This sheet is repeated to make the fixed core of a single-phase fan motor. Sizes are from the motor's axis.

- The stacked sheets make a core 9 mm high, and must leave production as one stack.
- Inside: a tube 8.6 across, to which the core is bonded.
- Outside: a four-pole ring magnet, bore 18.8, turning clockwise at 14,700 rpm. The gap must be 0.3 at its narrowest.
- With the current off, the rotor must come to rest away from its dead points.
- Four coils, one to a pole, each 48 turns of 0.2 wire over an insulating lining 0.65 thick with its play. The wire is laid in from outside.
- Flux: 23 µWb a pole, reversing about 1,000 times a second.
- 9 million sheets a year.

Fast-reversing flux calls for thin electrical steel, here M400-50A, 0.5 thick; 18 sheets make up the 9 mm.

A tooth 2.3 wide carries 23 µWb / (2.3 × 9 mm²) = 1.1 T. The yoke, 1.07 wide, takes half the flux at 1.2 T. Both stay clear of saturation, and the rest of the section is left for copper.

Each shoe's face is eccentric. Its radius falls from 9.1 to 8.6, so the gap opens from about 0.3 to 0.8 and the magnet settles to one side of the dead point. Slot mouths of 1.2 let the wire in easily.

A progressive die makes the sheets. Slot corners are rounded to 0.3, and the thinner tip of each shoe is still about one sheet thick. Four half-sheared pegs, 1 across and 0.3 high, press into the pits of the next sheet and hold the core together. If every sheet had pegs, though, the first sheet of each core would also lock into the core before it, and the die would turn out one unbroken column. So the die pierces four holes, 0.98 across, right through the first of every 18 sheets in place of its pegs and pits, and the second sheet's pegs press into these. The model builds both sheets, and its result is the one that makes up the other 17. No pegs stand out from the core, so its way up is told by its shoes: the gap must open against the magnet's turning. The nest that holds the core while its lining goes in is cut to the shoes' outline, and takes the core only that way up. The 8.65 bore leaves a thin film for adhesive.

The model, in CadQuery:

```python
"""Lamination. The die presses each sheet's half-sheared pegs into the pits of the one before. The first sheet of each core has holes there instead, so that it stays free of the core before."""

from math import cos, radians, sin
import cadquery as cq

TEETH = 4
SHEET_T = 0.5
CORE_BORE, YOKE_R, SHOE_BACK_R, SHOE_R, SHOE_TAPER, TOOTH_W, MOUTH_W, SLOT_R = 8.65, 5.4, 8.1, 8.85, 0.25, 2.3, 1.2, 0.3
LOCK_AT, LOCK_D, LOCK_H = 5.5, 1, 0.3  # interlocks


def polar(r, angle):
    return (r * cos(radians(angle)), r * sin(radians(angle)))


def slots():
    """The four winding slots, with their mouths."""
    tooth_pair = cq.Workplane("XY").rect(3 * SHOE_R, TOOTH_W).extrude(SHEET_T)
    teeth = tooth_pair.union(tooth_pair.rotate((0, 0, 0), (0, 0, 1), 360 / TEETH))
    mouths = (
        cq.Workplane("XY")
        .polarArray(SHOE_BACK_R, 180 / TEETH, 360, TEETH)
        .rect(SHOE_BACK_R - YOKE_R, MOUTH_W)
        .extrude(SHEET_T)
    )
    return (
        cq.Workplane("XY")
        .circle(SHOE_BACK_R)
        .circle(YOKE_R)
        .extrude(SHEET_T)
        .cut(teeth)
        .edges("|Z")
        .fillet(SLOT_R)
        .union(mouths)
    )


def pole_outline():
    """The shoes are eccentric, so that the rotor parks 5 degrees past the dead point."""
    half = 180 / TEETH
    outline = cq.Workplane("XY").moveTo(*polar(SHOE_R + SHOE_TAPER, -half))
    for a in range(0, 360, 360 // TEETH):
        outline = outline.threePointArc(polar(SHOE_R, a), polar(SHOE_R - SHOE_TAPER, a + half))
        outline = outline.lineTo(*polar(SHOE_R + SHOE_TAPER, a + half))
    return outline.close()


locks = cq.Workplane("XY").polarArray(LOCK_AT, 0, 360, TEETH)
pegs = locks.circle(LOCK_D / 2).extrude(SHEET_T + LOCK_H)
pits = locks.circle(LOCK_D / 2 - 0.01).extrude(LOCK_H)
holes = locks.circle(LOCK_D / 2 - 0.01).extrude(SHEET_T)

blank = (
    pole_outline()
    .extrude(SHEET_T)
    .cut(slots())
    .cut(cq.Workplane("XY").circle(CORE_BORE / 2).extrude(SHEET_T))
)
first_sheet = blank.cut(holes)  # one in every 18
sheet = blank.union(pegs).cut(pits)  # the other 17

result = sheet
```
